- Roof of a drone's nose. It covers the electronics and carries the front radar.
- Datum: x forward, y left, z up from the ground, in mm.
- Nose case below: its rim slopes 12°, at z = 499 where x = 436, rising aft. Its flanks are at about y = ±166. It ends aft at x = 345, and its rear corners are cut off from y = ±136 there to the flanks at x = 385.
- Side beams: from y = ±154 to ±180, reaching forward to x = 363. Their tops run 3 mm below the plane of that rim.
- Nose cover in front: meets at x = 436, with M3 screws at y = ±152, z = 512 and y = ±104, z = 589.
- Cross member: top at z = 516, with pilot holes for 4.2 screws at x = 325, y = ±100.
- Radio on that member: up to z = 558, within y = ±46.
- Radar: 99 base, 0.56 kg, seated at x = 379, z = 609. Three M4 threads on a 30 radius; its 14 plug points down.
- Tank behind: at the hood's height its front is at x = 283, and its front corners are cut at 45° through x = 220, y = ±166.
- Tank filler close behind: spilled liquid must not reach the electronics.
- Load: 8 N from the radar at 1.5 g; vibration, sun, hosing.
- 30,000 a year.

The radar needs a level, steady seat on a thin roof. I raise a round plinth to z = 609, whose cone stiffens the 2.5 mm skin. Its top is flat, 102 mm across, and a 20 mm hole passes the radar's plug. At the back this seat stands only 0.5 mm above a roof that falls toward it, so under a dry base spilled liquid would creep to that hole. I therefore set the base on a ring of silicone sealant, laid outside its three screws.

ASA keeps its strength and colour in sunlight, and moulding suits a doubly sloped shell at this volume.

Two wells, 15 mm across, reach from the roof down to the cross member, so the fixing screws go in from above and the radar's load has a short way to the frame. Between the beams a bulkhead at x = 306 drops to the same member, to shut the nose off from the filler.

Alone, it would not do so. Bulkhead and flanks stand 3 mm above the side beams, whose tops slope down toward the nose, and on each side about 3 cm² is open between the beam's end and the case's cut corner. So on each side an inner wall, as thick as the bulkhead, runs from the flank along the rim of the case's cut corner to x = 345, y = ±134.5, then straight aft to the bulkhead, and reaches down to the rim and the cross member. A bead of silicone goes under these walls and the bulkhead, under both wells, which are open to the roof, and under the flanks from x = 385 forward, where they stand on the case's rim. At the bend of each wall it also fills the slit between the member and the case's rounded corner, which is up to 1.4 mm wide, and about 4 mm at the top, where the member's edge is rounded too.

The rear edge is cut back in plan, at 45° on each side, to clear the tank. At the front, four thickened tabs take threaded inserts for the cover, because it comes off for service and screws cut into plastic would wear. The hood's front edge leans back 0.52° for draft, so at the roof it stands 0.9 mm short of the cover, and the roof falls toward this slit. Spilled liquid would run in: the joint must be filled with silicone, across the roof and down both flanks, each time the cover is fitted.

The parting follows the sloping rim, and one tapered slide closes the open front.

The part in build123d (millimetres):

```python
"""Nose hood."""

from functools import cache
from math import cos, radians, sin, tan
from build123d import *

BEAM_Z = 553
BEAM_SLOPE = 12
BEAM_H = 70
BEAM_W = 26
FRAME_OUT = 180
FRAME_IN, BEAM_Y = FRAME_OUT - BEAM_W, FRAME_OUT - BEAM_W / 2
MEMBER_AT = {"front": (325, 0, 484), "rear": (-272, 0, 611)}
MEMBER_W = 40
MEMBER_H = 64
HOOD_SCREW_Y = 100
SHELL_WALL, SHELL_ROUND, NOSE_SEAM, NOSE_FLOOR, SHELL_Y = 2.5, 12, 436, 408, 166
NOSE_ROOF = (NOSE_SEAM, 0, 596), (0.118, 0, 1)
RADAR_D = 98
RADAR_X = 379
RADAR_SEAT = 609
RADAR_SCREW_R = 30
COVER_SCREWS = [(s * y, z) for y, z in ((152, 512), (104, 589)) for s in (1, -1)]
BULKHEAD_X = 306
WALL_Y = 134.5  # at x = NOSE_BACK the inner walls bend, to follow the middle of the nose case's rim
CORNER_R, RIB_R, SHUT_OFF = 1.2, 0.8, 3  # mouldings: radius between walls and at the roots of ribs, and the lean of open ends
CUT, KEEP = Mode.SUBTRACT, Mode.INTERSECT
DOWN = (0, 0, -1)


def polar(r, angle):
    return r * cos(radians(angle)), r * sin(radians(angle))


def circle_of(r, count, start=0):
    return [polar(r, start + 360 * k / count) for k in range(count)]


def rect(length, width, x=0, y=0):
    return [(x + a * length / 2, y + b * width / 2) for a, b in ((1, 1), (-1, 1), (-1, -1), (1, -1))]


def both_y(points):
    """An outline from its half on +y."""
    return points + [(x, -y) for x, y in reversed(points)]


def sketch(points, r=0):
    """A polygon with its corners rounded."""
    area = sum(a[0] * b[1] - a[1] * b[0] for a, b in zip(points, points[1:] + points[:1]))
    with BuildSketch() as s:
        Polygon(*(points if area > 0 else points[::-1]), align=None)
        if r:
            fillet(s.vertices(), r)
    return s.sketch.face()


def prism(outline, z, h, draft=0, r=0, mode=Mode.ADD, on=Plane.XY, at=(Location(),)):
    """Extrudes an outline from z by h (downward if negative), narrowing by the draft."""
    face = outline if isinstance(outline, Face) else sketch(outline, r)
    h = round(h, 4)
    solid = Solid.extrude_taper(face, (0, 0, abs(h)), draft) if draft else Solid.extrude(face, (0, 0, abs(h)))
    solid = solid.mirror(Plane.XY) if h < 0 else solid
    add([on.location * place * Pos(0, 0, z) * solid for place in at], mode=mode)


def post(d, z, h, draft=0, at=((0, 0),), mode=Mode.ADD, on=Plane.XY):
    """Round bosses or cored holes, d across at z, narrowing over h (downward if negative)."""
    planes = [Plane((x, y, z), x_dir=(1, 0, 0), z_dir=(0, 0, h)) for x, y in at]
    tip = d / 2 - abs(h) * tan(radians(draft))
    add([on.location * (Solid.make_cone(d / 2, tip, abs(h), p) if draft else Solid.make_cylinder(d / 2, abs(h), p)) for p in planes], mode=mode)


def trim(plane):
    """Cuts away all that lies behind the plane."""
    prism(rect(3000, 3000), 0, -1500, mode=CUT, on=plane)


def hole(at, along, d, depth, **more):
    """A drilled hole; more: tap and tap_depth, ream, countersink."""
    return dict(at=tuple(Vector(at)), along=tuple(Vector(along).normalized()), d=d, depth=depth, **more)


def drill(holes):
    for size, deep in (("d", "depth"), ("ream", "depth"), ("tap", "tap_depth")):
        tools = [Solid.make_cylinder(h[size] / 2, h[deep], Plane(h["at"], z_dir=h["along"])) for h in holes if size in h]
        if tools:
            add(tools, mode=CUT)
    for h in holes:
        if "countersink" in h:
            post(h["countersink"], 0, h["countersink"] / 4, 45, mode=CUT, on=Plane(h["at"], z_dir=h["along"]))


def faceted(facets, r, inset=0):
    """The convex body behind the facets (point, outward normal), its edges rounded to r, less an even inset."""
    core = Solid.make_box(2400, 2400, 2400, Plane((-1200, -1200, -800)))
    for point, normal in facets:
        core = core.split(Plane(point, z_dir=normal).offset(-r), Keep.BOTTOM)
    return core.solid().offset_3d([], r - inset, kind=Kind.ARC)


def paired(facets):
    return facets + [((p[0], -p[1], p[2]), (n[0], -n[1], n[2])) for p, n in facets if n[1]]


BEAM = Pos(0, BEAM_Y, BEAM_Z) * Rot(0, BEAM_SLOPE, 0)
HOOD_SEAM = Plane(BEAM * Pos(0, -BEAM_Y, BEAM_H / 2 + 3))
NOSE_BACK = MEMBER_AT["front"][0] + MEMBER_W / 2
DECK_TOP = {end: at[2] + MEMBER_H / 2 for end, at in MEMBER_AT.items()}


def nose_facets(lean):
    """The facets that run through the seam; they lean away from it, for draft."""
    return [((NOSE_SEAM, SHELL_Y, 490), (lean, 1, 0.03)), ((NOSE_SEAM, 0, NOSE_FLOOR), (lean, 0, -1)), ((NOSE_SEAM, 146, NOSE_FLOOR), (lean, 1, -0.5)),
            NOSE_ROOF, ((NOSE_SEAM, 124, 596), (0.118, 0.75, 1))]


NOSE_REAR = paired(nose_facets(-0.02) + [((NOSE_SEAM + 30, 0, 0), (1, 0, 0)), ((190, 0, 0), (-1, 0, 0))])


@cache
def nose_hood_body(inset=0):
    with BuildPart() as p:
        add(faceted(NOSE_REAR, SHELL_ROUND, inset + 0.3))
        with BuildPart() as plinth:
            post(RADAR_D + 13 - 2 * inset, 585, RADAR_SEAT - 585 + (-inset or 3), 10, at=[(RADAR_X, 0)])
            fillet(plinth.edges().group_by(Axis.Z)[-1], CORNER_R)
        if not inset:
            fillet(p.faces().filter_by(GeomType.CONE).edges().sort_by(SortBy.LENGTH)[-1], CORNER_R)
            post(RADAR_D + 9, RADAR_SEAT, 3, at=[(RADAR_X, 0)], mode=CUT)
    return p.part


def hood_wells(end, top, mode):
    """Screw wells down to the cross member: their walls (ADD) or their hollows (CUT)."""
    x, _, z = MEMBER_AT[end]
    at, floor = [(x, HOOD_SCREW_Y), (x, -HOOD_SCREW_Y)], z + MEMBER_H / 2
    post(15 if mode == Mode.ADD else 11, top, floor - top + (0 if mode == Mode.ADD else 2.5), 0.6, at=at, mode=mode)
    if mode == CUT:
        post(4.5, floor, 3, at=at, mode=CUT)


RADAR_SCREWS, HOOD_PLAN = circle_of(RADAR_SCREW_R, 3), both_y([(NOSE_SEAM + 20, 200), (190, 200), (293, 97)])
HOOD_FRONT = Plane(Pos(NOSE_SEAM, 0, 498) * Rot(0, 90 - 0.52, 0))
HOOD_HOLES = [hole((NOSE_SEAM, *at), (-1, 0, 0), 4.5, 7) for at in COVER_SCREWS] + [hole((RADAR_X, 0, RADAR_SEAT + 6), DOWN, 20, 17)]


@cache
def hood_skin():
    with BuildPart() as p:
        add(nose_hood_body())
        trim(HOOD_SEAM)
        trim(-HOOD_FRONT)
        prism(HOOD_PLAN, HOOD_FRONT.origin.Z, 130, SHUT_OFF, mode=KEEP)
    return p.part


def nose_hood_moulding():
    with BuildPart() as bulkhead:  # between the nose and the tank's filler
        prism(rect(3.4, 2 * SHELL_Y, BULKHEAD_X), 615, DECK_TOP["front"] - 615, 0.52)
    with BuildPart() as walls:  # from the bulkhead over the cross member to the nose case
        prism(rect(43, 3.4, BULKHEAD_X + 20.5), 615, DECK_TOP["front"] - 615, 0.52, at=[Pos(0, s * WALL_Y) for s in (1, -1)])
    with BuildPart() as corners:  # and on along the rim of the case's cut corners to the flanks, with the same draft
        for s in (1, -1):
            prism([(1.7, 615), (-1.7, 615), (-0.66, 500), (0.66, 500)], 0, 55, on=Plane((NOSE_BACK, s * WALL_Y, 0), x_dir=(-0.7 * s, 1, 0), z_dir=(1, 0.7 * s, 0)))
    with BuildPart() as wells:
        hood_wells("front", 615, Mode.ADD)
    with BuildPart() as room:
        add(nose_hood_body(SHELL_WALL))
        trim(HOOD_SEAM.offset(-5))
        add(bulkhead.part, mode=CUT)
        fillet(room.edges(Select.NEW).filter_by_position(Axis.Z, DECK_TOP["front"] + 14, RADAR_SEAT), RIB_R)
        add(wells.part, mode=CUT)
        fillet(room.edges(Select.NEW).filter_by_position(Axis.Z, 600, RADAR_SEAT), CORNER_R)
        prism(rect(4.6, 28), 580, -76, 0.55, mode=CUT, at=[Pos(NOSE_SEAM - 1.6, s * 158) for s in (1, -1)])  # tabs for the cover's screws
        fillet(room.edges(Select.NEW).filter_by_position(Axis.X, NOSE_SEAM - 5, NOSE_SEAM - 3), RIB_R)
        prism(rect(3.5, 14), 600, -18, 0.55, mode=CUT, at=[Pos(NOSE_SEAM - 1.65, y) for y, _ in COVER_SCREWS[2:]])
        add([walls.part, corners.part], mode=CUT)
    with BuildPart() as p:
        add(hood_skin())
        add(room.part, mode=CUT)
        with BuildPart():  # between the beams, wells, bulkhead and walls reach down to the cross member
            add([wells.part, bulkhead.part, walls.part])
            prism(rect(60, 2 * FRAME_IN - 0.4, NOSE_BACK - 30), DECK_TOP["front"] + 30, -31, 1, mode=KEEP)
        hood_wells("front", 615, CUT)
        post(4.5, RADAR_SEAT, -3, at=[(RADAR_X + x, y) for x, y in RADAR_SCREWS], mode=CUT)  # the radar's ring of silicone lies outside these
    return p.part


with BuildPart() as p:
    add(nose_hood_moulding())
    drill(HOOD_HOLES)

result = p.part
```
